A quarter-turn cock sends a pump's output either to the nozzle or back to the bottle. You are designing its moving member; rubber may not touch the reagent.

Heights are from the outlet's axis. The barrel is a fluoropolymer cone, 7.86 mm at -14.4 mm and 10 mm at +7 mm. At height 0 the pump's port and the nozzle's port face each other. The return port lies under the pump's port at -10 mm. All are 2 to 2.5 mm wide. Pressure reaches 2 bar.

Below, a spring pulls with 18 N through a button with a 6 x 0.75 mm thread, whose top face sits at -15.8 mm. A washer against the barrel's foot must turn with your part; its hole has a flat 3.15 mm from the axis. Above +10 mm a lever grips with a D-shaped socket, 8.3 mm across with its flat 2.7 mm off centre, and applies up to 0.3 N·m. It makes a quarter turn: its flat faces sideways for the nozzle, and toward the pump's port for the return. Allow 1 mm of settling. 8,000 a year.

PTFE slides on the barrel without grease and resists the reagents. It can't be injection moulded, so I turn it from rod, then mill and drill.

The cone has the barrel's taper of 1 in 10 and overruns it at both ends, so it can settle as it wears. Pulled straight in, at a friction of 0.1, the cone would press with only 120 N, or 0.2 MPa, no more than the liquid's 2 bar. Turning it frees it to slide down: the 18 N pull then becomes nearly 360 N on the flanks, about 0.6 MPa, three times the liquid's pressure. So the lever must be turned to and fro a few times after assembly, and once after long standing, before the pump is pressed.

A 2.5 mm cross hole at height 0 joins pump and nozzle. A quarter turn away, a groove as wide runs down the side from height 0 to -10 mm; turned to the pump's port, it leads to the return, and the cross hole then faces blank wall. The groove's floor is 2.75 mm from the axis, which leaves 1.5 mm to the cross hole. Its round ends are those of the cutter.

The 8.5 mm stem has a flat 2.8 mm off centre and presses into the lever. The foot's flat, at 3.1 mm, keys the washer and runs 1 mm above it for the settling.

The model, in OpenSCAD:

```openscad
// Plug. A cone of 1 in 10: the cross hole feeds the nozzle; a quarter turn on, the groove feeds the return

$fn = 96;
eps = 0.01;

RETURN_Z = 193;
OUTLET_Z = 203;
PASSAGE = 2.5;
PLUG_D = 10;
PLUG_TAPER = 0.1;
BARREL_Z = 188.6;
BARREL_TOP = 210;
HEAD_TOP = 213;
STEM_D = 8.5;
STEM_FLAT = 2.8;
STEM_TOP = 222;
GROOVE_FLOOR = 2.75;
TAKE_UP = 1;  // the plug may settle so far in its cone before washer or lever stop it
PLUG_FOOT = 187.2;
FOOT_FLAT = 3.1;
FOOT_FLAT_TOP = BARREL_Z + TAKE_UP;
STUB_D = 6;
STUB_RELIEF = [5, 1.2];  // diameter, width
STUB_Z = 182;
PLUG_SINK = 0.35;

// The barrel's bore, so high above the bench.
function cone_d(z) = PLUG_D + PLUG_TAPER * (z - BARREL_TOP);

function plug_d(z) = cone_d(z + PLUG_SINK);

// heights from the cross hole's axis
stub = STUB_Z - OUTLET_Z;
low = PLUG_FOOT - OUTLET_Z;
flat = FOOT_FLAT_TOP - OUTLET_Z;
neck = HEAD_TOP - OUTLET_Z;
top = STEM_TOP - OUTLET_Z;
relief = STUB_RELIEF[0] / 2;
thread = low - STUB_RELIEF[1];

module body() {
    rotate_extrude()
        polygon([
            [0, stub],
            [STUB_D / 2 - 0.5, stub],
            [STUB_D / 2, stub + 0.5],
            [STUB_D / 2, thread],
            [relief, thread],
            [relief, low],
            [plug_d(PLUG_FOOT) / 2, low],
            [plug_d(HEAD_TOP) / 2, neck],
            [STEM_D / 2, neck],
            [STEM_D / 2, top - 0.5],
            [STEM_D / 2 - 0.5, top],
            [0, top]
        ]);
}

module cross_hole() {
    rotate([0, 90, 0])
        cylinder(d = PASSAGE, h = 2 * PLUG_D, center = true);
}

module groove() {
    translate([0, -GROOVE_FLOOR, 0])
        rotate([90, 0, 0])
            linear_extrude(PLUG_D)
                hull()
                    for (z = [RETURN_Z - OUTLET_Z, 0])
                        translate([0, z])
                            circle(d = PASSAGE);
}

difference() {
    body();
    cross_hole();
    groove();

    // flats for lever and washer
    translate([-PLUG_D / 2, -STEM_FLAT - PLUG_D, neck])
        cube([PLUG_D, PLUG_D, top - neck + eps]);
    translate([-PLUG_D / 2, -FOOT_FLAT - PLUG_D, low - eps])
        cube([PLUG_D, PLUG_D, flat - low + eps]);
}
```
